Intermediate gear of a small spring motor: 300,000 a year, greased, indoors.

It does two jobs. It passes torque from the main gear to the output gear, and it begins the step-up to a speed governor.

- Datum: its own fixed steel pin, 1.0 mm across; z forward.
- Room along the pin: 3.15 mm, between another gear's end at z 0 and a deck at z 3.15.
- Main gear: acetal, 40 teeth, module 0.3, shifted inward by 0.3 module, 7.35 mm away, z 1.15 to 3.05.
- Output gear: acetal, 32 teeth, shifted inward likewise, 6.15 mm away, in the same layer.
- Next pinion of the step-up: nylon, 8 teeth, module 0.3, shifted outward by 0.35 module, 5.85 mm away, z -0.5 to 0.75. Ratio wanted: 31 to 8.
- Load: 3 N on the teeth toward the main gear, under 1 N toward the governor. 53 rpm.

Main gear and output gear lie in the same layer, so one pinion of 9 teeth can serve both. At 2.35 mm it is long enough to cover their full width. The centre distances of 7.35 and 6.15 mm fit 9 teeth of module 0.3 exactly.

So few teeth have weak roots, and shifting them outward by 0.3 module thickens them. Both large gears are shifted inward by as much, so the centre distances stay as they are. The wheel of 31 teeth is shifted inward by 0.35 module to suit the next pinion.

Behind the pinion is a wheel of 31 teeth, 0.7 mm thick, which leaves 0.4 mm to the main gear's back. The whole piece is 3.05 mm long and has 0.05 mm of play at each end.

It is moulded in nylon because both large gears are acetal, and unlike plastics wear each other less. The next pinion is nylon too, so there like runs on like, though in grease and under less than 1 N. The bore is 1.06 mm, 0.06 over the pin.

The gate sits in a well 0.3 mm deep in the wheel's back, 2.3 mm from the axis, away from teeth and from the hub face that rubs.

The model, in build123d:

```python
"""First gear."""

import functools
import math
from build123d import *

LEAD = 0.3  # lead-in of pegs and holes
WELL_D = 1.4
WELL_DRAFT = 10.0
WEB_WELL = 0.3
MODULE, BACKLASH = 0.3, 0.07
MAIN_TEETH, FIRST_TEETH, OUTPUT_TEETH, WHEEL_TEETH, PINION_TEETH = 40, 9, 32, 31, 8
SHIFT = {FIRST_TEETH: 0.3, MAIN_TEETH: -0.3, OUTPUT_TEETH: -0.3, PINION_TEETH: 0.35, WHEEL_TEETH: -0.35}
WHEEL_TOOTH, PINION_TOOTH = (1.15, 1.25), (0.9, 1.45)  # addendum and dedendum, in modules
GEAR_PIN_D = 1.0
RUN, END_PLAY = 0.06, 0.05  # across a gear's bearing, and at each end of its hub
WEB_GATE = (2.3, 0)
DECK = (-1.1, -0.3)  # its back and front, in the motor's z, which is the brief's less 4.25
FIRST_WHEEL = -4.2  # the wheel's back, in the same z
WHEEL_FACE = 0.7


def polar(r, angle, about=(0, 0)):
    return about[0] + r * math.cos(math.radians(angle)), about[1] + r * math.sin(math.radians(angle))


def turned(*points):
    """A solid of revolution about z, through (r, z)."""
    return Solid.revolve(Face(Wire.make_polygon([(r, 0, z) for r, z in points])), 360, Axis.Z)


def peg(d, root, tip, lead=LEAD, draft=0.0):
    """A post that narrows toward its chamfered tip."""
    r = d / 2 - abs(tip - root) * math.tan(math.radians(draft))
    return turned((0, root), (d / 2, root), *([(r, tip - math.copysign(lead, tip - root))] if lead else []), (r - lead * 0.7, tip), (0, tip))


def hole(d, mouth, floor, lead=LEAD, draft=0.0):
    """A hole with a lead-in at its mouth."""
    r = d / 2 - abs(floor - mouth) * math.tan(math.radians(draft))
    return turned((0, mouth), (d / 2 + lead * 0.6, mouth), (d / 2, mouth + math.copysign(lead, floor - mouth)), (r, floor), (0, floor))


def well(at, face, depth, d=WELL_D):
    """A gate lies on its floor, so that the scar stays clear of what runs past the face. The depth is signed, into the piece."""
    return peg(d, face, face + depth, 0, WELL_DRAFT).moved(Pos(*at))


def prism(face, z0, z1, draft=0.0):
    """A face of the xy plane raised from z0 to z1; it narrows toward z1 by the draft."""
    face = face.faces()[0].moved(Pos(0, 0, z0))
    if (face.normal_at().Z > 0) != (z1 > z0):
        face = -face
    return Solid.extrude_taper(face, (0, 0, z1 - z0), draft) if draft else Solid.extrude(face, (0, 0, z1 - z0))


LONG_PINION = DECK[0] - END_PLAY - FIRST_WHEEL - WHEEL_FACE


def teeth(count):
    """An involute gear, 20 degrees, with a tooth on +x. Pinions are shifted out. Wheels are shifted in and give the backlash;
    their long tips keep the contact ratio over 1.1 when the bearings' play parts a pair."""
    shift, pitch = SHIFT[count], MODULE * count / 2
    (addendum, dedendum), thinned = (PINION_TOOTH, 0) if shift > 0 else (WHEEL_TOOTH, BACKLASH)
    base, root, tip = pitch * math.cos(math.radians(20)), pitch + MODULE * (shift - dedendum), pitch + MODULE * (shift + addendum)
    involute = lambda r: math.tan(a := math.acos(min(base / r, 1))) - a
    thickness = MODULE * (math.pi / 2 + 2 * shift * math.tan(math.radians(20))) - thinned
    half = lambda r: math.degrees(thickness / 2 / pitch + involute(pitch) - involute(r))
    flank = (max(base, root), (max(base, root) + tip) / 2, tip)
    edges = []
    for k in range(count):
        a, step = 360 * k / count, 360 / count
        up, down = [polar(r, a - half(r)) for r in flank], [polar(r, a + half(r)) for r in reversed(flank)]
        edges += [Edge.make_three_point_arc(*up), Edge.make_line(up[2], down[0]), Edge.make_three_point_arc(*down)]
        onward = polar(flank[0], a + step - half(flank[0]))
        edges.append(Edge.make_three_point_arc(down[2], polar(root, a + step / 2), onward) if base > root else Edge.make_line(down[2], onward))
    return Face(Wire(edges))


@functools.cache
def make_first_gear():
    """A wheel on z = 0, which is the brief's z 0.05, and in front of it the pinion that main gear and output gear share."""
    with BuildPart() as gear:
        add(prism(teeth(WHEEL_TEETH), 0, WHEEL_FACE))
        add(prism(teeth(FIRST_TEETH), WHEEL_FACE, WHEEL_FACE + LONG_PINION))
        add(hole(GEAR_PIN_D + RUN, WHEEL_FACE + LONG_PINION, 0, 0.1), mode=Mode.SUBTRACT)
        add(well(WEB_GATE, 0, WEB_WELL), mode=Mode.SUBTRACT)
    return gear.part


result = make_first_gear()
```
